- Two of these hold the outer ring of a turntable bearing, one above and one below. 300 a year for 150 robot arms.
- Bearing: 44 mm outside, 5 mm wide. Its inner ring, 38 mm across, stands still with a hub of the same diameter and mustn't be touched.
- Between the two lies a ring 4.9 mm high that locates the bearing. It has close M3 holes at x = ±21, y = ±18 mm from the axis.
- Four M3 × 20 screws come up through all three pieces into posts that carry the turret.
- The turret floor above is 90 mm across in x, but its sides are cut flat, 64 mm apart in y. A 3 mm cheek stands against each flat, which makes 70 mm over both; stay within floor and cheeks.
- The turret tips towards -x with up to 1.5 N m, which the posts pass into these pieces.

Each ring has to press on the bearing's outer race and nothing else. The bore is 41.5 mm: that gives a land 1.25 mm wide on the race and 1.75 mm of air all round the still hub. The locating ring is 0.1 mm lower than the bearing, so the screws' force lands on the race.

The material is 5 mm acrylic, laser-cut. Three rings then make a stack of about 15 mm, and a 20 mm screw reaches 5 mm into its post. Nothing here needs a turned fit, since the middle ring does the locating.

That is also why the screw holes are 3.6 mm. The middle ring's close holes place the screws, and wider ones here can't fight them.

An outside diameter of 67 mm leaves 4 mm of acrylic beyond the holes. It passes the floor's flat sides by 1.5 mm, and stays under the cheeks. Tipping loads each post with about 1.5 / (2 × 0.042) = 18 N. Both rings are the same piece, so neither can be fitted in the wrong place.

CAD program (build123d, mm):

```python
"""Clamp ring."""

from build123d import *

RING_SHEET = 5
M3_WIDE = 3.6
RING_D, RING_BORE, RING_BOLTS = 67, 41.5, (42, 36)
RING_POSTS = [(i * RING_BOLTS[0] / 2, j * RING_BOLTS[1] / 2) for i in (-1, 1) for j in (-1, 1)]


def holes(d, *points):
    with Locations(*points):
        Circle(d / 2, mode=Mode.SUBTRACT)


with BuildPart() as ring:
    with BuildSketch():
        Circle(RING_D / 2)
        holes(RING_BORE, (0, 0))
        holes(M3_WIDE, *RING_POSTS)
    extrude(amount=RING_SHEET)

result = ring.part
```
